This gear turns the tool flange of a welding robot. A second, thinner gear rides on it and is sprung against it, so that the pinion's teeth are held from both sides. Datum: the pinion teeth's rear end, z forward, in mm.
- Pinion: module 1, 18 teeth, z 0–10.5, its axis 45 from the flange's; ratio 4.
- Flange: seat 56.08 in diameter, up to a bearing's face at z 16; it has no keyway.
- Second gear: 63 bore, teeth at z 6.5–10.5, collar to z 15.9.
- Six springs, 3.2 thick and 8.5 long, lie half in each gear at radius 31.2, open to the front. Each pushes with about 19 N.
- For assembly a 2 mm pin locks both gears, radially at z 14.2 and 255°.
- The gear room is 78 across.
- Torque 5.2 N m rated, 11.5 peak.
- 200 a year, greased.

A ratio of 4 on 18 teeth makes 72 teeth, 74 mm outside. They are 6.5 mm wide, which leaves the pinion's last 4 mm to the sprung gear. To the peak of 11.5 N m the springs add 6 × 19 × 0.0312 = 3.6 N m, because the sprung gear pushes back on the pinion. The tooth force is then 15.1 / 0.036 = 419 N, about 150 MPa at the tooth's root.

42CrMo4 bar, already heat treated, is turned and hobbed. The teeth are then induction hardened and the 56 mm bore ground, because the gear is shrunk onto the flange and that grip alone carries the torque.

The hub is 62.92 mm across and reaches the bearing at 16 mm. It is the sprung gear's journal. It is also smaller than the 69.5 mm root circle, so the hob runs out freely over it.

Six windows, 4.4 × 8.8 mm and 3.8 mm deep, are milled into the hub's front for the springs. Each is shifted 0.2 mm sideways, so the springs push one way. They leave only 1 mm of steel toward the bore, which the flange backs up. A radial 2 mm hole takes the locking pin.

The model, in FreeCAD:

```python
"""Ring gear. The brief's z 0 lies at z 64 here; angles run anticlockwise from X, where a tooth and a spring stand."""

import math
import FreeCAD as App
import Part
from FreeCAD import Vector

SLIP = 0.04
AXIS = Vector(0, 0, 1)


def both(size, about=0):
    return about - size, about + size


WRIST_FACE = 76
MODULE = 1
RING_TEETH = 72
BACKLASH = 0.06
GEAR_FLOOR = 63
FLANGE_BEARING_X = 80
PINION_Z = (GEAR_FLOOR + 1, WRIST_FACE - 1.5)
RING_GEAR_Z = (PINION_Z[0], PINION_Z[1] - 4)
RING_BORE = 56
RING_HUB = 63
CHAMFER = 0.3
SCISSOR_SPRINGS, SPRING_RADIUS, SPRING_WINDOW, WINDOW_SHIFT = 6, 31.2, (4.4, 8.8, 3.8), 0.2  # window: width, length, depth
LOCK_PIN = 2
LOCK_ANGLE = 255
LOCK_Z = FLANGE_BEARING_X - 1.8


def spring_windows(way):
    """way: 1 in the gear that the springs push anticlockwise, -1 in the other."""
    width, length, depth = SPRING_WINDOW
    u0, v0 = both(width / 2, SPRING_RADIUS)[0], both(length / 2, -way * WINDOW_SHIFT)[0]
    window = Part.makeBox(width, length, depth, Vector(u0, v0, FLANGE_BEARING_X - depth))
    upright = [e for e in window.Edges if e.BoundBox.ZLength > depth / 2]
    window = window.makeFillet(0.8, upright)
    return [window.rotated(Vector(), AXIS, 360 * k / SCISSOR_SPRINGS) for k in range(SCISSOR_SPRINGS)]


def ring_blank():
    """The turned piece, with a chamfer on every edge that stands out."""
    z0, z1 = RING_GEAR_Z
    z2 = FLANGE_BEARING_X
    tip, hub, bore = MODULE * (RING_TEETH + 2) / 2, RING_HUB / 2 - SLIP, RING_BORE / 2
    c = CHAMFER
    profile = [
        (tip - c, z0), (tip, z0 + c), (tip, z1 - c), (tip - c, z1),
        (hub, z1), (hub, z2 - c), (hub - c, z2),
        (bore + c, z2), (bore, z2 - c), (bore, z0 + c), (bore + c, z0),
    ]
    points = [Vector(r, 0, z) for r, z in profile]
    face = Part.Face(Part.makePolygon(points + points[:1]))
    # the seam lies in a tooth gap and under a spring window
    return face.rotated(Vector(), AXIS, 180 / RING_TEETH).revolve(Vector(), AXIS, 360)


def involute_flank(module, teeth, radii, backlash):
    """(radius, half the tooth's angle) up a 20 degree involute."""
    pitch, pressure = module * teeth / 2, math.radians(20)
    unrolled = [math.acos(min(1, pitch * math.cos(pressure) / r)) for r in radii]
    return [(r, (math.pi * module / 2 - backlash) / (2 * pitch) + math.tan(pressure) - pressure - math.tan(a) + a) for r, a in zip(radii, unrolled)]


def spline(points):
    curve = Part.BSplineCurve()
    curve.interpolate(points)
    return curve.toShape()


def tooth_gaps(teeth, z0, z1):
    """The gaps of a spur gear that has a tooth on +X."""
    pitch = MODULE * teeth / 2
    root, base = pitch - 1.25 * MODULE, max(pitch * math.cos(math.radians(20)), pitch - MODULE)
    radii = [root, *(base + (pitch + 1.2 * MODULE - base) * (k / 4) ** 1.5 for k in range(5))]
    flank = [(r * math.cos(math.pi / teeth - a), r * math.sin(math.pi / teeth - a)) for r, a in involute_flank(MODULE, teeth, radii, BACKLASH)]
    outward = [Vector(u, -v, z0) for u, v in flank]
    inward = [Vector(u, v, z0) for u, v in reversed(flank)]
    wire = Part.Wire([
        Part.makeLine(outward[0], outward[1]),
        spline(outward[1:]),
        Part.makeLine(outward[-1], inward[0]),
        spline(inward[:-1]),
        Part.makeLine(inward[-2], inward[-1]),
        Part.makeLine(inward[-1], outward[0]),
    ])
    gap = Part.Face(wire).extrude(Vector(0, 0, z1 - z0))
    return [gap.rotated(Vector(), AXIS, (180 + 360 * k) / teeth) for k in range(teeth)]


def lock_hole():
    depth = (RING_HUB - RING_BORE) / 2 + 0.1
    hole = Part.makeCylinder(LOCK_PIN / 2, depth, Vector(RING_HUB / 2 - depth, 0, LOCK_Z), Vector(1, 0, 0))
    return hole.rotated(Vector(), AXIS, LOCK_ANGLE)


way = 1

gear = ring_blank()
gear = gear.cut(tooth_gaps(RING_TEETH, *RING_GEAR_Z))
gear = gear.cut([*spring_windows(way), lock_hole()])

result = gear
Part.show(result)
```
